When a table leaf is pulled fully out, something under the tail of each of its two runners must meet a fixed cross rail and end the travel. With two leaves that makes four a table and 2,000 a year.

The runner is 22 mm wide, with a flat underside. The striking face belongs 1,041 mm from the runner's tip, and the runner ends 69 mm behind that. The rail's edge lies 0.7 mm below the runner's underside, which can lift another 0.3 mm. Pilots 24 mm deep for 4 mm screws wait in the runner, 20 and 42 mm behind the striking face. With the leaf stored, 13 mm is free below the runner before the block would show under the frame. The pull is about 65 N shared by two, with a jerk now and then. It is fitted from below once the leaf is in place.

Catching the rail reliably matters more than strength here. A 12 mm thick block overlaps the rail by 11 mm even with the runner lifted, and stays 1 mm inside the free height when stored.

It is a plain beech block, 22 mm wide to match the runner and 60 mm long, sawn from strip and drilled in a jig. That length leaves 9 mm of runner behind it.

Two screws keep it from turning when it is struck off-centre. The first is 20 mm behind the striking face, five screw diameters, so that a jerk does not split the end. The holes are 4.5 mm with 90° countersinks, which puts the heads inside the underside. The block is screwed and not glued, because it has to come off before the leaf can be slid out.

CAD program (CadQuery, mm):

```python
"""Stop."""

import cadquery as cq

RUNNER_W = 22
STOP_L, STOP_T = 60, 12
CLEAR_D = 4.5
SINK_D = 9
STOP_SCREWS = (20, 42)  # from the striking face

stop = (
    cq.Workplane("XY", origin=(0, 0, -STOP_T))
    .box(RUNNER_W, STOP_L, STOP_T, centered=(True, False, False))
    .faces("<Z")
    .workplane(origin=(0, 0, -STOP_T))
    .pushPoints([(0, -y) for y in STOP_SCREWS])  # local y runs along -Y on the underside
    .cskHole(CLEAR_D, SINK_D, 90)
)

result = stop
```
